We need the closing disc of a 150 mm vacuum butterfly valve, 400 a year. Measure from the point where stem axis and pipe axis cross.

- Seat: 147.4 across, 8.5 ahead of the stem. All metal must stay inside a 74.2 radius as the disc turns, and pass a 147 mouth.
- Rim seal: O-ring 136 × 4, at 20 to 28% squeeze.
- Clamp ring: carries the front half of the seal's groove. Its back face is 5.5 ahead, its front 12.5, its bore 87, its outside 138 where it enters the disc. Six vented M5 screws on 124.
- Stem: 11.93, with a flat 2 ahead of its axis. The disc slides onto it from the front.
- Two saddles behind, at ±58 along the stem, each with two vented M5 screws 22 apart.

It bears 1.8 kN from either side. No hole may join front and back, and no pocket may trap air. A thin disc keeps the open bore free.

Tightness and thinness pull against each other here. The disc is turned from a 304 slug to 146.5 mm across and 20.5 mm thick, then milled.

A 12.1 mm slot, open to the back, drops over the stem and stops on its flat. Over the slot the middle is 8.5 mm thick. Half the load, 900 N at 31 mm, gives 28 N·m. Even if only the central 73 mm carried it, the stress would be 32 MPa, far below the 205 MPa yield.

The seal sits on a 141.2 mm shoulder, which leaves 3.1 mm for the stretched cord: 21% squeeze. Behind it a 45° flank with a rounded lip forms half a dovetail. A ball mill cuts it, since the front stays open until the clamp ring goes on. An 86.9 mm spigot centres that ring.

All M5 threads are blind and leave 4.7 mm of metal. The air under the screws leaves through their own vents, so plain screws must not replace them. Two 1.5 mm holes vent the groove's rear corner backward; two shallow grooves under the ring vent the front.

The part in build123d (millimetres):

```python
"""Disc."""

from math import radians, tan
from build123d import *

BORE_D = 150  # behind the seat
SEAL_Z = 8.5
M5 = 5
M5_CORE = 4.2
EDGE = 0.3
DISC_FACE = 12.5
DISC_D, DISC_BACK, DISC_EDGE = 146.5, -8, 0.5
RING_BORE, RECESS_D, RECESS_DEEP, BOSS_D = 87, 73, 2, 12
SPIGOT_D = RING_BORE - 0.1  # it alone centres the ring
RING_T = 7
RING_D = 138
RING_SEAT, POCKET_D = DISC_FACE - RING_T, RING_D + 0.8
RING_CIRCLE = 124
RING_SCREWS = 6
ROOT_D = 141.2  # 21% squeeze on the seat
GROOVE_W, FLANK, LIP_R, LIP_T = 3.6, 45, 0.3, 1.2  # a dovetail, 85% full; its width is that between the rounded lips
ROOT_R = 1  # left by a ball mill, in place of a form tool on the lathe
LIP_AT = GROOVE_W / 2 + LIP_R - LIP_R * tan(radians(45 + FLANK / 2))
GROOVE_BACK, GROOVE_FRONT = SEAL_Z - LIP_AT - (DISC_D - ROOT_D) / 2 * tan(radians(FLANK)), DISC_FACE - LIP_T
SHOULDER_TOP = GROOVE_FRONT - 0.5
VENT_D, VENT_CIRCLE, VENT_DRILL = 1.5, 142.6, 14.4  # each corner of the dovetail is vented to its own side of the disc
VENT_L, VENT_W, VENT_DEEP, VENT_ANGLE = (POCKET_D - SPIGOT_D) / 2 - 0.1, 4, 0.5, 180 / RING_SCREWS
DISC_TAP = 7.4
DISC_DRILL = 8.8
STEM_SLOT = 12.1
SADDLE_AT = 58
SADDLE_PITCH = 22
STEM_FLAT = 2
DOWN = (Align.CENTER, Align.CENTER, Align.MAX)
RING_PLACES = PolarLocations(RING_CIRCLE / 2, RING_SCREWS).locations
SADDLE_PLACES = GridLocations(SADDLE_PITCH, 2 * SADDLE_AT, 2, 2).locations


def pair(pitch):
    return [(-pitch / 2, 0), (pitch / 2, 0)]


rim, root = DISC_D / 2, ROOT_D / 2
lip, corner = (rim, SEAL_Z - LIP_AT), (root, GROOVE_BACK)
with BuildPart() as disc:
    with BuildSketch(Plane.XZ) as section:
        Polygon((0, DISC_BACK), (rim - DISC_EDGE, DISC_BACK), (rim, DISC_BACK + DISC_EDGE), lip, corner,
                (root, SHOULDER_TOP - EDGE), (root - EDGE, SHOULDER_TOP), (POCKET_D / 2, SHOULDER_TOP),
                (POCKET_D / 2, RING_SEAT), (SPIGOT_D / 2, RING_SEAT), (SPIGOT_D / 2, DISC_FACE - EDGE),
                (SPIGOT_D / 2 - EDGE, DISC_FACE), (0, DISC_FACE), align=None)
        for point, radius in ((lip, LIP_R), (corner, ROOT_R)):
            fillet(section.vertices().sort_by_distance(point)[0], radius)
    revolve(axis=Axis.Z)
    with BuildSketch(Plane.XY.offset(RING_SEAT)), PolarLocations((SPIGOT_D + POCKET_D) / 4, 2, VENT_ANGLE):
        SlotOverall(VENT_L, VENT_W)
    extrude(amount=-VENT_DEEP, mode=Mode.SUBTRACT)
    with BuildSketch(Plane.XY.offset(DISC_FACE)):
        Circle(RECESS_D / 2)
        Circle(BOSS_D / 2, mode=Mode.SUBTRACT)
    extrude(amount=-RECESS_DEEP, mode=Mode.SUBTRACT)
    with Locations((0, 0, STEM_FLAT)):
        Box(STEM_SLOT, BORE_D, STEM_FLAT - DISC_BACK, align=DOWN, mode=Mode.SUBTRACT)
    with Locations((0, 0, RING_SEAT)), Locations(*RING_PLACES):
        CounterBoreHole(M5_CORE / 2, M5 / 2, DISC_TAP, DISC_DRILL)
    with Locations(Location((0, 0, DISC_BACK), (180, 0, 0))):
        with Locations(*SADDLE_PLACES):
            CounterBoreHole(M5_CORE / 2, M5 / 2, DISC_TAP, DISC_DRILL)
        with Locations(*pair(VENT_CIRCLE)):
            Hole(VENT_D / 2, VENT_DRILL)

result = disc.part
```
